The shoulder pod of a toy robot connects the driven hub to the upper arm and turns with both through 90°. This is its front half; the back half meets it on the plane through the shoulder axis. Distances are out from the robot's middle and up from the floor.

Hub: axis at height 268. A hexagon, 13 across flats with two corners on the joint plane, runs from 52 to 60.3 out; a Ø20 end flange follows, to 62. Leads come out of its centre and need relief from pulling.

Upper arm: its axis starts 94 out at height 266 and runs outward, 39° below level. From 5 to 8 before that point it has an octagonal neck, 22 across flats, between a Ø27.5 flange and a Ø35 flare.

The chest's flat side is 51.5 out. The hub passes up to 0.2 N·m; a child may pull the arm with 90 N. Visible, glossy. 100,000 a year.

Both neighbours have flats and shoulders, so the pod can simply close round them: no screw goes into hub or arm. It is an ABS half shell with a 2 mm wall, moulded so that it opens square to the joint plane.

For the hub there is a half-hexagon seat, 13.1 across flats, which carries the 0.2 N·m. A 1 mm rib stands 0.3 mm inside the end flange and holds the arm against a pull; two webs tie it to the collar. For the arm, a 1 mm rib enters the octagonal neck, and three short webs fill the groove's width so that the arm can't rock. Thin ribs are meant to keep the glossy face free of sinks, but as drawn they don't: draft brings the ribs to 1.4 mm and the bosses' walls to 2 mm where they meet the 2 mm wall, and a glossy face bears about 1.2. Before the mould is cut, the ribs must start at 0.8 mm instead of 1, and the wall needs a groove 0.6 mm deep round the root of each boss.

The collar round the hub begins at 52.2, which leaves 0.7 mm to the chest; the rest of the pod stays back at 57. A notched rib gives the leads' tie something to bear on. Three bosses take screws from behind. The Ø25 disc in front is decoration, hollow behind.

The part in build123d (millimetres):

```python
"""Left pod front. X runs out from the robot's middle, Y up from the floor, Z forward from the joint plane (the parting)."""

from functools import cache
from math import copysign, cos, hypot, pi, radians, sin, tan
from build123d import *

WALL = 2
RIB = 1
DRAFT, RIB_DRAFT, DEEP_DRAFT = 1.5, 0.6, 0.52  # degrees
ROOT, REACH = 0.5, 45  # a body starts this far below the parting and is trimmed there; ribs run this high and end in the wall
PILOT_D = 2.1
BOSS_D = 5.3
SPIGOT = 1.2
PILOT_DEPTH = 22
GROOVE_W, GROOVE_DEPTH = 1, 0.5  # panel lines
RELIEF_D = 3.6
SHOULDER_Z = 268
ARM_START = (94, 266)  # x, y at which the upper arm starts in the pod
ARM_DROP = 39
ARM_FLARE = (35, 5.5, 11)  # diameter at the pod; where it starts to narrow, and ends
ARM_KEY, ARM_GROOVE, ARM_END = 22, (5, 8), 10  # octagon in the groove at each end
HUB_KEY = 13
KEY_X = (52, 60.3)
POD = [(88, 315.5, 2.3), (99, 313, 2.3), (106, 306.5, 2.3), (110.5, 298, 2.3), (110.5, 289, 2.3), (106.7, 278, 2.3), (101, 264, 2.4), (91.5, 249, 2.4), (81, 239, 2.4), (68, 234.3, 2.5), (58, 236.5, 2.6),
       (51, 246, 2.8), (46, 268, 3), (51, 291, 2.8), (60.5, 305, 2.6), (73, 312, 2.4)]
POD_CROWN, POD_DEPTH, POD_SIDE = (76, 281), 26.5, 57
COLLAR = [(0, 52.2), (21, 52.2), (22, 54), (24, 54.6), (25, 56.2), (25, 60), (19, 74), (0, 74)]  # radius, x
DISC_AT, DISC_STEPS = (80, 291), [(25, 27), (19, 29.5)]  # diameter, front
DISC_DISH, DISC_BAR = (14, 27.8), (2.8, -45)  # diameter, floor; width, angle
POD_LINE = [(98.3, 295.3), (101.5, 299), (104.5, 302.5)]
POD_SCREWS, POD_RELIEF = [(99, 298), (70, 300), (72, 245.5)], (68, 270)


def slope(angle):
    return tan(radians(angle))


def polar(radius, angle):
    return radius * cos(radians(angle)), radius * sin(radians(angle))


def grown(points, by):
    """A polygon with its sides moved out."""
    ahead, out = [*points[1:], points[0]], []
    way = copysign(1, sum(p[0] * q[1] - q[0] * p[1] for p, q in zip(points, ahead)))
    normals = [Vector(q[1] - p[1], p[0] - q[0]).normalized() * way for p, q in zip(points, ahead)]
    for p, a, b in zip(points, [normals[-1], *normals], normals):
        shift = (a + b) * (by / (1 + a.dot(b)))
        out.append((p[0] + shift.X, p[1] + shift.Y))
    return out


def curve(points, count=12):
    """Points at even steps on a spline."""
    line = Edge.make_spline([Vector(p) for p in points])
    return [((p := line @ (k / count)).X, p.Y) for k in range(count + 1)]


def prism(points, z0, z1, draft=0.0):
    """A polygon at z0, carried to z1; it grows on the way by the draft."""
    low, high = [(*p, z0) for p in points], [(*p, z1) for p in grown(points, abs(z1 - z0) * slope(draft))]
    sides = [[low[k - 1], low[k], high[k], high[k - 1]] for k in range(len(points))]
    return Solid(Shell([Face(Wire.make_polygon(corners)) for corners in (low, high, *sides)]))


def slab(x0, x1, y0, y1, z0, z1, draft=0.0):
    return prism([(x0, y0), (x1, y0), (x1, y1), (x0, y1)], z0, z1, draft)


def post(x, y, d, z0, z1, draft=0.0):
    """A round of diameter d at z0, carried to z1; it grows on the way by the draft."""
    base, high = Plane((x, y, z0), x_dir=(0.6, 0.8, 0), z_dir=(0, 0, z1 - z0)), abs(z1 - z0)
    return Solid.make_cone(d / 2, d / 2 + high * slope(draft), high, base) if draft else Solid.make_cylinder(d / 2, high, base)


def turned(profile, axis="Z", at=(0, 0)):
    """A profile of (radius, place along the axis), revolved about Z, or about X or Y through a point of the parting plane."""
    solid = Solid.revolve(Face(Wire.make_polygon([(r, 0, along) for r, along in profile])), 360, Axis.Z)
    ways = {"Z": ((1, 0, 0), (0, 0, 1)), "X": ((0, 0, -1), (1, 0, 0)), "Y": ((0, 0, -1), (0, 1, 0))}[axis]
    return Plane((*at, 0), *ways) * solid


def rod(d, start, end, axis, at=(0, 0)):
    return turned([(0, start), (d / 2, start), (d / 2, end), (0, end)], axis, at)


def polygon(corners, across_flats, turn=0):
    return [polar(across_flats / 2 / cos(pi / corners), turn + 360 * k / corners) for k in range(corners)]


def dome(outline, crown, height, inset=0.0):
    """A smooth body over an outline of (x, y, fullness), lofted through its contour lines up to the crown; inset moves its skin inward."""
    rim, count, wires = Edge.make_spline([Vector(x, y) for x, y, _ in outline], periodic=True), 40, []
    fullness = lambda p: sum(n / (0.1 + hypot(p.X - x, p.Y - y)) ** 3 for x, y, n in outline) / sum(1 / (0.1 + hypot(p.X - x, p.Y - y)) ** 3 for x, y, _ in outline)
    spots = [(rim @ (k / count), rim % (k / count)) for k in range(count)]
    spokes = [(p + Vector(t.Y, -t.X) * inset - Vector(crown), fullness(p)) for p, t in spots]
    for f in (0, 0.2, 0.39, 0.56, 0.7, 0.81, 0.89, 0.945, 0.978, 0.994, 0.9995):
        z, points = f * (height - inset + ROOT) - ROOT, []
        for spoke, n in spokes:
            n += (2.3 - n) * f ** 6
            points.append(Vector(*crown, z) + spoke * ((1 - f ** n) ** (1 / n) * (1 - z * slope(DRAFT) / spoke.length)))
        wires.append(Wire([Edge.make_spline(points, periodic=True, parameters=list(range(count + 1)))]))
    return Solid.make_loft(wires)


def one(shape):
    """The solid that a boolean leaves."""
    return max(shape.solids(), key=lambda s: s.volume)


def rib(x0, x1, y0, y1, z0=-1.0):
    """A rib that hangs from the inside of a shell down to z0."""
    return slab(x0, x1, y0, y1, z0, REACH, DEEP_DRAFT)


def tube(x, y, d, bore, z0, deep=REACH):
    """A hollow post that hangs from the inside of a shell down to z0."""
    return post(x, y, d, z0, REACH, RIB_DRAFT).cut(post(x, y, bore, z0 - 0.01, min(z0 + deep, REACH + 1), -RIB_DRAFT))


def key_notch(corners, across_flats, start, end, axis, at=(0, 0)):
    """A hexagon or octagon along X or Y, with two corners on the parting."""
    ways = {"X": ((0, 1, 0), (1, 0, 0)), "Y": ((1, 0, 0), (0, 1, 0))}[axis]
    return Plane((*at, 0), *ways) * prism(polygon(corners, across_flats), start, end)


def level(skin, x, y):
    """How high a skin stands over a point of the parting."""
    return max((p.Z for p, _ in skin.find_intersection_points(Axis((x, y, 0), (0, 0, 1)))), default=0)


def panel_line(skin, points, width=GROOVE_W, depth=GROOVE_DEPTH):
    """The cutter of a V groove that follows a line over a skin."""
    wires = []
    for k, p in enumerate(points):
        along = (Vector(points[min(k + 1, len(points) - 1)]) - Vector(points[max(k - 1, 0)])).normalized()
        a, b = (Vector(p) + Vector(along.Y, -along.X) * (side * width) for side in (1, -1))
        middle, rise = level(skin, *p), (level(skin, a.X, a.Y) - level(skin, b.X, b.Y)) / 2
        sunk = depth * hypot(1, rise / width)
        wires.append(Wire.make_polygon([(*p, middle - sunk), (a.X, a.Y, middle + rise + sunk), (b.X, b.Y, middle - rise + sunk)]))
    return Solid.make_loft(wires)


def bosses(places, z0=-1.0, d=BOSS_D, deep=PILOT_DEPTH):
    """Bosses for tapping screws."""
    return [tube(x, y, d, PILOT_D, z0, deep) for x, y in places]


def relief_post(place):
    """A rib square to X, with a fin that stiffens it; leads pass through a notch at its foot."""
    return [place * rib(-RIB / 2, RIB / 2, -4.5, 4.5), place * rib(-4, 4, -RIB / 2, RIB / 2, RELIEF_D - 0.4)]


def relief_notch(place):
    return place * rod(RELIEF_D, -RIB, RIB, "X")


def spigots(places):
    """The ends of the bosses, which stand out of the parting and set the two halves to each other."""
    return [Pos(x, y) * turned([(PILOT_D / 2 + 0.1, -SPIGOT), (BOSS_D / 2 - 0.45, -SPIGOT), (BOSS_D / 2 - 0.15, 0.3 - SPIGOT), (BOSS_D / 2 - 0.15, 0), (PILOT_D / 2 + 0.1, 0)]) for x, y in places]


@cache
def pod_skin(inset):
    start = COLLAR[0][1]
    profile = [(-9, start - 2), (COLLAR[1][0], start - 2), *COLLAR[1:-1], (-9, COLLAR[-1][1])]
    collar = turned([(max(r, 0), x) for r, x in grown(profile, -inset)], "X", (0, SHOULDER_Z)) & slab(start + inset, 120, 200, 340, 0, 30, -0.8)
    return one(one(dome(POD, POD_CROWN, POD_DEPTH, inset) & slab(POD_SIDE + inset, 120, 200, 340, 0, 30, -1)).fuse(one(collar)))


def arm_socket():
    """On a pod's parting: Y runs along the upper arm."""
    return Pos(*ARM_START) * Rot(0, 0, -90 - ARM_DROP)


def socket_ribs(y0, y1, half, key):
    """A thin rib that stands in a groove, and three webs across it that fill the groove's width."""
    middle = (y0 + y1) / 2
    return [rib(-half, half, middle - RIB / 2, middle + RIB / 2), *(rib(x - RIB / 2, x + RIB / 2, y0 + 0.2, y1 - 0.2) for x in (-key / 2 - 1.3, 0, key / 2 + 1.3))]


def pod_ribs():
    """The rib before the hub's end flange, with webs to the collar; the upper arm's socket; the leads' relief."""
    face = KEY_X[1] - 0.3
    hub = [rib(face - RIB, face, SHOULDER_Z - 26, SHOULDER_Z + 26), *(rib(COLLAR[0][1], face - RIB / 2, SHOULDER_Z + y - RIB / 2, SHOULDER_Z + y + RIB / 2) for y in (-9, 9))]
    return [*hub, *(arm_socket() * r for r in socket_ribs(-ARM_GROOVE[1], -ARM_GROOVE[0], 17, ARM_KEY)), *relief_post(Pos(*POD_RELIEF))]


def pod_notches():
    arm = [rod(ARM_FLARE[0] + 0.4, 0.1 - ARM_GROOVE[0], 16, "Y"), key_notch(8, ARM_KEY + 0.1, -ARM_END, 0, "Y")]
    return [key_notch(6, HUB_KEY + 0.1, KEY_X[0] - 1, KEY_X[1], "X", (0, SHOULDER_Z)), *(arm_socket() * notch for notch in arm), relief_notch(Pos(*POD_RELIEF))]


def disc_room():
    return post(*DISC_AT, DISC_STEPS[0][0] - 2 * WALL, 10, DISC_STEPS[0][1] - 1.5, -2)


@cache
def make_left_pod_front():
    (wide, step), (narrow, front) = DISC_STEPS
    dish, floor = DISC_DISH
    disc = turned([(0, 14), (wide / 2 + 0.3, 14), (wide / 2, step - 0.8), (wide / 2 - 0.8, step), (narrow / 2, step), (narrow / 2 - 0.1, front - 0.7), (narrow / 2 - 0.8, front), (dish / 2, front),
                   (dish / 2 - 0.6, floor), (0, floor)])
    bar = Rot(0, 0, DISC_BAR[1]) * slab(-dish / 2 - 0.5, dish / 2 + 0.5, -DISC_BAR[0] / 2 - 0.3, DISC_BAR[0] / 2 + 0.3, floor - 0.2, front + 0.3, -10)
    with BuildPart() as shell:
        add(pod_skin(0))
        add([Pos(*DISC_AT) * disc, Pos(*DISC_AT) * bar])
        add(panel_line(pod_skin(0), curve(POD_LINE, 4), 1.6, 0.6), mode=Mode.SUBTRACT)
        add(pod_skin(WALL).fuse(disc_room()).cut(*pod_ribs(), *bosses(POD_SCREWS)), mode=Mode.SUBTRACT)
        add(pod_notches(), mode=Mode.SUBTRACT)
        add(spigots(POD_SCREWS))
    return shell.part


result = make_left_pod_front()
```
